This block carries the lower hinge pin of a wafer dryer's door and lets the fitter set the door's height. Millimetres from the hinge axis, downward from the door's lower hinge face, and rearward from its front.

- Pin: on the axis, 10 behind the front. Below a collar, 14 across and 1.5 high, it is relieved to 4.6 across for 2, then threaded M6 down to 44. An M6 lock nut, 10 across flats and up to 8 high, secures it.
- Support: a steel plate, 26.5 behind the front, with two M5 threads 15.5 left of the axis, 12.5 and 45.5 down.
- Room: the door's cut-out ends 28 left of the axis. The front panel's opening ends 13.5 right and 59.5 down, with a corner radius of 14.5; the panel comes off forward, over the door. Nothing may stand out in front.
- Loads: the door's weight, 42 N; 390 N horizontally, 10 above the hinge face, when the open door is pushed against its stop.
- Deionized water drips on it.
- 120 a year.

The pin is screwed into the block, so turning it raises or lowers the door. The block is milled from polypropylene, which the water doesn't harm, and measures 36 x 54 x 26.5 mm. That fills the space from the steel plate to the door's front.

The M6 thread is 32 mm long, because polypropylene is soft. The pin's relief leaves the top 1.5 mm idle, so 30.5 mm bear, and the side load acts 13.5 mm above them. The peak pressure is 390 / (6 x 30.5) x (4 + 6 x 13.5 / 30.5) = 14 MPa, which the plastic bears for a short push.

Only 3.5 mm is free below the block. The lock nut and the pin's tail therefore sit inside it, in a pocket 15 mm across and 22 deep. The fitter reaches them from below with the front panel off.

The outer lower corner is rounded to 11 mm; a square one would strike the opening's rounded corner. The front left edge has a 1 mm chamfer, which runs on round the upper corner and along the top. A square edge would lie 27.86 mm from the hinge axis, so the door's cut-out would clear it by only 0.14 mm as the door opens, and milling tolerances and the pin's play can use that up. The chamfer widens the gap to 0.5 mm. Two M5 screws hold the block to the plate, with their heads sunk 6.5 mm, below the front.

The model, in CadQuery:

```python
"""Lower hinge block. The origin is in the front face, over the middle of the pin's bore, 29 below the door's hinge face; x points right, y up and z forward. The block is drawn upside down, then mirrored."""

import cadquery as cq

SIDES = (-1, 1)

CLEAR = {3: 3.4, 4: 4.5, 5: 5.5, 6: 6.6, 8: 9}
COUNTERBORE = {3: 6, 4: 8, 5: 10, 6: 13}
DOOR_HALF = 175.5
DOOR_T = 20
DOOR_CORNER = 11
HINGE_U, HINGE_W = DOOR_HALF - DOOR_T / 2, -DOOR_T / 2
BLOCK_B = 36
BLOCK_H = 54
BLOCK_SCREW_U = 150
BLOCK_SCREW_PITCH = 33
BLOCK_SINK = 6.5
BLOCK_CHAMFER = 1  # lets the door's cut-out swing past the front left edge
JAM_NUT_D = 15
JAM_NUT_SINK = 22
FACE_W = -26.5

outer = DOOR_HALF - HINGE_U
knuckle = cq.Workplane("ZX", origin=(0, BLOCK_H / 2, HINGE_W))

result = (
    cq.Workplane("XY")
    .moveTo(outer - BLOCK_B / 2, 0)
    .rect(BLOCK_B, BLOCK_H)
    .extrude(FACE_W)
    .edges("|Z and >X and >Y")
    .fillet(DOOR_CORNER)
    .edges("|Z and <X and <Y")
    .fillet(3)
    .edges("|Y and <X and >Z")
    .chamfer(BLOCK_CHAMFER)  # it follows the rounded corner into the next edge
    .pushPoints([(BLOCK_SCREW_U - HINGE_U, s * BLOCK_SCREW_PITCH / 2) for s in SIDES])
    .cboreHole(CLEAR[5], COUNTERBORE[5], BLOCK_SINK)
    .copyWorkplane(knuckle)
    .pushPoints([(0, 0)])
    .cboreHole(6, JAM_NUT_D, JAM_NUT_SINK)
    .mirror("XZ")
)
```
